A toy robot has a glowing blue outline on its chest, and this piece makes it. It also carries the white panel inside the outline.

All depths are forward of the torso's seam; heights are from the waist. The chest's face is at 26.5. Its opening is 28.2 x 37.7 mm with round ends, centred at height 38.8. Behind the chest, two pads at depth 23.65 stand 14.1 to 17.2 mm either side of the middle, at heights 32.8 to 44.8. The circuit board's face is at depth 15, with four LEDs 10.5 either side of the middle and 8.5 above and below the centre. The panel is 21.2 x 30.7 with round ends; its back sits at depth 23.6, and it has two 2 mm pegs at centre height, 7.2 either side. It is glued in. A key with an 8.4 flange at height 30.8 and a microphone at 43.5 must reach the board. A child presses with 15 N. Quantity: 60,000 a year.

Light has to get from four LEDs to the chest's surface, so the piece is moulded in translucent blue polycarbonate, which also stands knocks. A band 3.3 wide follows the opening's edge and lies over the LEDs. It stands 0.7 proud of the chest, with a bevelled rim.

The panel needs a floor. A plate 1.4 thick closes the band's back, with two 2.2 holes for the pegs. A slot 9.4 wide lets the key's flange through and opens the way to the microphone.

No screws are needed, because pads and board already face each other. Two ears, 1.4 thick, lie 0.05 behind the pads. A leg of 2.4 mm behind each ear reaches 7.2 back to the board. A 15 N push in the middle puts about 2 MPa into the legs' tips. On the band's upper or lower end, 17 from the legs, it tips the ring until the ears catch on the pads, 4.5 beyond the legs. The legs then bear 15 x 21.5 / 4.5 = 72 N, or about 9 MPa, still far below the 60 or so at which polycarbonate yields. The ears have less to spare: the same push twists each by 15 x 17 / 2 = 128 N mm where it leaves the band, 9 high and 1.4 thick. That is about 128 / (0.3 x 9 x 1.4²) = 24 MPa of shear, and polycarbonate yields in shear at some 35. The mould parts at the ears, out of sight.

The part in build123d (millimetres):

```python
"""Chest ring. The robot faces -Y, so depths forward of the seam are negative y; z is the height above the waist."""

import math
from functools import cache
from build123d import *

THIN = 1.4
DRAFT = 1
PEG_HOLE = 2.2
RING_WIDTH, RING_HEIGHT, RING_Z, RING_BAND = 28, 37.5, 38.8, 3.3
RING_FACE, RING_PLATE, RING_LEG_X, PANEL_PEG_X = -27.2, -23.6, 15.8, 7.2
MIC_Z = 43.5
KEY_Z = 30.8
MAIN_Y = -15                         # the main board's front face


def spot(axis, u, v, h):
    """The point at h along an axis, with u and v on the other two."""
    return Vector({"x": (h, u, v), "y": (u, h, v), "z": (u, v, h)}[axis])


def lean(length, angle=DRAFT):
    return abs(length) * math.tan(math.radians(angle))


def oblong(u0, u1, v0, v1, r=0):
    return [(u0, v0, r), (u1, v0, r), (u1, v1, r), (u0, v1, r)]


def outline(axis, corners, h, inset=0):
    """A closed wire at h through corners (u, v, radius), anticlockwise, drawn in by inset."""
    points, ends = [Vector(u, v) for u, v, _ in corners], []
    for k, (p, (_, _, r)) in enumerate(zip(points, corners)):
        a, b = (p - points[k - 1]).normalized(), (points[(k + 1) % len(points)] - p).normalized()
        turn = math.atan2(a.cross(b).Z, a.dot(b))
        inward = Vector(-a.Y - b.Y, a.X + b.X).normalized()
        p += inward * (inset / math.cos(turn / 2))
        r = math.copysign(max(r - inset * math.copysign(1, turn), 0.2), turn) if r else 0
        reach = r * math.tan(turn / 2)
        ends.append([spot(axis, q.X, q.Y, h) for q in (p - a * reach, p + inward * (r / math.cos(turn / 2) - r), p + b * reach)])
    edges = []
    for this, following in zip(ends, ends[1:] + ends[:1]):
        if (this[0] - this[2]).length > 1e-6:
            edges.append(Edge.make_three_point_arc(*this))
        if (this[2] - following[0]).length > 1e-6:
            edges.append(Edge.make_line(this[2], following[0]))
    return Wire(edges)


def stack(axis, corners, layers):
    """One outline lofted through layers (h, inset)."""
    return Solid.make_loft([outline(axis, corners, h, inset) for h, inset in layers], ruled=True)


def prism(axis, corners, h0, h1, draft=DRAFT, inset=0):
    """An outline drawn from h0 to h1; it narrows by draft, or widens if that is negative."""
    return stack(axis, corners, [(h0, inset), (h1, inset + lean(h1 - h0, draft))])


def turned(axis, u, v, profile):
    """A profile of (radius, h) revolved about a line along the axis."""
    face = Face(Wire.make_polygon([spot(axis, u + r, v, h) for r, h in profile]))
    return Solid.revolve(face, 360, Axis(spot(axis, u, v, 0), spot(axis, 0, 0, 1)))


def post(axis, u, v, d, h0, h1, draft=0.6):
    """A round boss or hole of diameter d at h0; it narrows toward h1 by draft, or widens if that is negative."""
    return turned(axis, u, v, [(0, h0), (d / 2, h0), (d / 2 - lean(h1 - h0, draft), h1), (0, h1)])


def stadium(u, v, width, height):
    return oblong(u - width / 2, u + width / 2, v - height / 2, v + height / 2, min(width, height) / 2)


def cut(*tools):
    add(list(tools), mode=Mode.SUBTRACT)


def ring_outline():
    return stadium(0, RING_Z, RING_WIDTH, RING_HEIGHT)


@cache
def make_chest_ring():
    back = RING_PLATE + THIN
    with BuildPart() as part:
        add(stack("y", ring_outline(), [(back, 0), (RING_FACE + 0.6, 0.08), (RING_FACE, 0.7)]))
        add(prism("y", oblong(-RING_LEG_X - 1.4, RING_LEG_X + 1.4, RING_Z - 4.5, RING_Z + 4.5, 1), back, RING_PLATE, 0))      # ears
        add([post("y", s * RING_LEG_X, RING_Z, 2.4, back, MAIN_Y) for s in (1, -1)])      # legs on the board
        cut(prism("y", ring_outline(), RING_PLATE, RING_FACE - 1, -DRAFT, RING_BAND))
        with BuildSketch(Plane.XZ.offset(-back)):
            with Locations((0, (KEY_Z + MIC_Z) / 2)):
                SlotCenterToCenter(MIC_Z - KEY_Z, 9.4, rotation=90)
            with Locations((PANEL_PEG_X, RING_Z), (-PANEL_PEG_X, RING_Z)):
                Circle(PEG_HOLE / 2)
        extrude(amount=THIN, mode=Mode.SUBTRACT)
    return part.part


result = make_chest_ring()
```
